- End stop for a robot wrist's bend axis, which has no brake and falls when power goes. One for each direction: 600 a year.
- It lies in a pocket in an aluminium foot. The foot's face is the datum; the pocket's floor is 3.5 mm below it.
- Free area for the pocket: from 7 to 26 mm out from the roll axis, and 15 mm to either side.
- Two housings are screwed onto the foot, with a slot of 24.6 mm between them centred on the pocket. They may cover the part's ends.
- The falling piece has a flat land of 4.2 × 24 mm, 15 to 19 mm out. It must touch when it lies parallel to the foot, 0.5 mm above the face.
- Energy: about 1.3 J a landing, an estimate. Grease is near.

The land has to touch 0.5 mm above the face with the floor 3.5 mm below, so the pad is 4 mm thick. It is 13 mm wide and centred 16 mm out, which puts the whole land on it with 3 mm or more to spare on both sides.

At 28 mm, the pad is longer than the 24.6 mm slot. Each end reaches 1.7 mm under a housing, which holds it down. As the pad stands 0.5 mm above the face, the housings squeeze these ends from 4 to 3.5 mm when they are screwed down. It needs no adhesive or screws, and a worn pad can be changed once the housings are off.

Urethane of 95 Shore A is tough enough for a narrow metal land and stands grease. The outline is the same through the thickness, so a steel-rule die cuts it from 4 mm strip; a mould would cost more and add nothing. The 3 mm corner radii suit both the bent rule and the cutter that makes the pocket.

The model, in FreeCAD:

```python
"""Bend buffer."""

import FreeCAD as App
import Part
from FreeCAD import Vector

BEND_BUFFER_SIZE = (13, 28)
BEND_BUFFER_CORNER = 3
BEND_BUFFER_T = 4


def make_bend_buffer():
    """Urethane, 95 Shore A. The bend axis has no brake, and falls on it without power. The two housings hold its ends down in the foot's pocket.
    The origin is the middle of the underside, on the pocket's floor; the foot's face lies at z = 3.5."""
    length, width = BEND_BUFFER_SIZE
    buffer = Part.makeBox(length, width, BEND_BUFFER_T, Vector(-length / 2, -width / 2, 0))
    corners = [e for e in buffer.Edges if abs(e.CenterOfMass.z - BEND_BUFFER_T / 2) < 1e-6]
    return buffer.makeFillet(BEND_BUFFER_CORNER, corners)


result = make_bend_buffer()
Part.show(result)
```
